- Close the open pocket in a robot's right hip carrier, keep grit off the screws and sensor leads inside, let one lead out and another in.
- Datum: where the hip's roll and pitch axes cross. Directions: inboard, forward, up.
- Carrier face: 15 inboard, from 61 forward to 28 rearward, and 20 up and down. A wall stands out from it at 28 rearward.
- Pocket: from 40 forward to 28 rearward, 17.5 up and down, corners of 4.2.
- Threads: two M3, 6 deep, 44 forward, 16 up and 16 down.
- Lead: 2.5 mm thick, leaves straight inboard at 23.5 forward, level with the axes. It flexes as the hip moves.
- Second lead: 1.5 mm thick, from a sensor in the wall that stands out. It enters the pocket straight through the cover at 20 rearward, level with the axes, and doesn't flex.
- Guard on the same face: a 16 mm boss centred 57 forward and 15.5 down, and a strip below 20.2 down.
- It carries no load, but must come off with a hex key.
- 20 a year, indoors.

With no load and only twenty a year, a printed PA12 cover avoids both tooling and a milling set-up, and it won't chafe the lead as a metal edge would.

The plate is 3 mm thick and follows the carrier's face. It ends 0.5 mm short of the rear wall. At the lower front it is cut away ahead of 48 mm and below 6.5 mm down, which leaves 1 mm to the guard's boss.

A lip 2 mm wide and 2 mm high enters the pocket with 0.3 mm of play at the front, top and bottom. It locates the cover, so the two M3 screws only hold it.

The lead leaves through a 5 mm hole that opens to 9 mm on the outside, so the lead bends over a slope and not a sharp corner. A raised ring, 35 mm across and 3 mm high, surrounds that area and stiffens the middle of the plate. There is a second 5 mm hole 20 mm rearward of the datum, where the sensor's lead comes in.

The plate alone doesn't keep grit out. Up to 2.5 mm stays free beside the outgoing lead and 3.5 mm beside the other, and the pocket runs right up to the rear wall, so the 0.5 mm gap there is an open slot some 30 mm long. Self-adhesive closed-cell foam, 2 mm thick, on the cover's inside shuts all three: a 12 mm square over the front hole, and a piece 15 mm long and 30 mm high that runs from the lip to 1.5 mm past the rear edge, so the wall presses it back by 1 mm. Each is slit for its lead. Fine dust may still get in at the slits.

The part in CadQuery (millimetres):

```python
"""Right carrier cover. The origin is where the roll and pitch axes cross; x points outboard, y rearward and z down."""

import cadquery as cq

CLEARANCE = {2: 2.4, 2.5: 2.9, 3: 3.4, 4: 4.5, 5: 5.5, 6: 6.6, 8: 9}
ENCODER_R = 23.5
CARRIER_HALF = 15
CARRIER_NOSE = -61
CARRIER_H = 20
CARRIER_POCKET = (12.5, 28, 17.5)
NOSE_BACK = -40
COVER_FRONT, COVER_STEP, COVER_SCREW_AT = -48, -6.5, [(NOSE_BACK - 4, z) for z in (-16, 16)]
CARRIER_LEAD_Y = -ENCODER_R


def side_view(y=0):
    """The plane across x at the cover's inner face: its x is y, its y is z."""
    return cq.Workplane("YZ", origin=(-CARRIER_HALF, y, 0))


def rounded(u0, u1, v, height, radius):
    """A block on the inner face, from u0 to u1 in y and from -v to v in z."""
    return side_view((u0 + u1) / 2).rect(u1 - u0, 2 * v).extrude(height).edges("|X").fillet(radius)


def make_left_carrier_cover():  # the left one, with z up; it is mirrored below
    _, back, high = CARRIER_POCKET
    inner_corner = cq.selectors.NearestToPointSelector((-CARRIER_HALF - 1.5, COVER_FRONT, COVER_STEP))
    cover = (
        side_view()
        .polyline([
            (COVER_FRONT, -CARRIER_H),
            (back - 0.5, -CARRIER_H),
            (back - 0.5, CARRIER_H),
            (CARRIER_NOSE, CARRIER_H),
            (CARRIER_NOSE, COVER_STEP),
            (COVER_FRONT, COVER_STEP),
        ])
        .close()
        .extrude(-3)
        .edges(cq.selectors.ParallelDirSelector(cq.Vector(1, 0, 0)) - inner_corner)
        .fillet(3)
        .edges(inner_corner)
        .fillet(6)
    )

    # locates in the pocket
    lip = rounded(NOSE_BACK + 0.3, 14, high - 0.3, 2, 4).cut(rounded(NOSE_BACK + 2.3, 12, high - 2.3, 2, 2))

    # a round rim about the lead's way out
    rim = (
        cq.Workplane("XY", origin=(-CARRIER_HALF - 3, CARRIER_LEAD_Y + 7, 0))
        .polyline([(0, 29 / 2), (0, 35 / 2), (-3, 34 / 2), (-3, 31 / 2)])
        .close()
        .revolve(360, (0, 0), (1, 0))
    )
    lead_hole = (
        cq.Workplane("XY", origin=(-CARRIER_HALF - 3, CARRIER_LEAD_Y, 0))
        .polyline([(0, 0), (0, 9 / 2), (2, 5 / 2), (3, 5 / 2), (3, 0)])
        .close()
        .revolve(360, (0, 0), (1, 0))
    )

    # slit foam, stuck on inside, shuts both leads' holes and the gap at the rear wall
    rear_hole = side_view(back - 8).circle(5 / 2).extrude(-3)
    screw_holes = side_view().pushPoints(COVER_SCREW_AT).circle(CLEARANCE[3] / 2).extrude(-3)

    return cover.union(lip).union(rim).cut(lead_hole).cut(rear_hole).cut(screw_holes)


result = make_left_carrier_cover().mirror("XY")
```
